Ties a robot's face screen to the plate inside its head. People lean on that screen.

- Datum: z = 0 on the head plate; y = 0 at the rear ends of the screen housing's bosses, rearward positive; x from the middle.
- Housing: four bosses with M4 threads at x = ±120, z = 44 and 141.
- Head plate: M3 threads at x = ±30 and ±85, y = 16.
- Load: 100 N rearward at z = 120.
- Display, power and imager cables pass from the head to the screen between z = 60 and 120, within x = ±60.
- Room: sensors start at x = ±132, posts at y = 40, the head's lid at z = 184.
- Screws go in from behind and from above, with the head open.
- Yearly need: 100.

Four bosses in one upright plane and four threads in a level one call for an angle. I bend it once from 3 mm aluminium sheet, 260 mm wide, which stays 2 mm clear of the sensors each side.

The upright is 151 mm high. A window of 180 × 80 mm, from z = 53 to 133, lets the cables through and leaves a 40 mm leg each side. Those legs are the weak section. The upper bosses take 100 × 76 / 97 = 78 N, which at the window's foot, 88 mm below them, makes 6.9 N m. On 80 × 3 mm of metal that is 57 MPa, under a third of yield.

The foot points rearward, so its screws are open from above. It is 24 mm deep and levers on its rear edge, 8 mm behind the screws. The full 12 N m then pulls 1,500 N on four M3 screws, 375 N each. That short lever is the price of a shallow foot, and a reason for four screws rather than two.

The part in CadQuery (millimetres):

```python
"""Screen bracket, drawn where it stands in the robot: the brief's datum lies at y = -178, z = 739."""

import cadquery as cq

WALL = 3  # formed ABS covers
CLEAR = {2: 2.4, 2.5: 2.9, 3: 3.4, 4: 4.5, 5: 5.5, 6: 6.6}
HEAD_Z0 = 733
HEAD_PLATE_Z, HEAD_PLATE_T = HEAD_Z0 + WALL, 3
HEAD_TOP = HEAD_PLATE_Z + HEAD_PLATE_T
RIB_X = 120
BRACKET_Y, BRACKET_Z, BRACKET_FEET, BRACKET_T = -178, (783, 880), (85, -162), 3
SIDES = (1, -1)


def pairs(*spots):
    """Each spot (x, y) and its mirror image on the robot's right."""
    return [(s * x, y) for x, y in spots for s in SIDES]


BRACKET_SCREWS = pairs(BRACKET_FEET, (30, BRACKET_FEET[1]))


def make_screen_bracket():
    t, top = BRACKET_T, BRACKET_Z[1] + 10
    part = (
        cq.Workplane("YZ", origin=(-RIB_X - 10, 0, 0))
        .polyline([
            (BRACKET_Y + 24, HEAD_TOP),
            (BRACKET_Y, HEAD_TOP),
            (BRACKET_Y, top),
            (BRACKET_Y + t, top),
            (BRACKET_Y + t, HEAD_TOP + t),
            (BRACKET_Y + 24, HEAD_TOP + t),
        ])
        .close()
        .extrude(2 * (RIB_X + 10))
    )
    # the bend: inside radius t, outside radius 2 t
    part = part.edges(cq.selectors.NearestToPointSelector((0, BRACKET_Y, HEAD_TOP))).fillet(2 * t)
    part = part.edges(cq.selectors.NearestToPointSelector((0, BRACKET_Y + t, HEAD_TOP + t))).fillet(t)

    window = (
        cq.Workplane("XZ", origin=(0, BRACKET_Y + t, 832))
        .rect(180, 80)
        .extrude(t)
        .edges("|Y")
        .fillet(10)
    )
    screen_holes = (
        cq.Workplane("XZ", origin=(0, BRACKET_Y + t, 0))
        .pushPoints(pairs(*((RIB_X, z) for z in BRACKET_Z)))
        .circle(CLEAR[4] / 2)
        .extrude(t)
    )
    foot_holes = (
        cq.Workplane("XY", origin=(0, 0, HEAD_TOP))
        .pushPoints(BRACKET_SCREWS)
        .circle(CLEAR[3] / 2)
        .extrude(t)
    )
    return part.cut(window).cut(screen_holes).cut(foot_holes)


result = make_screen_bracket()
```
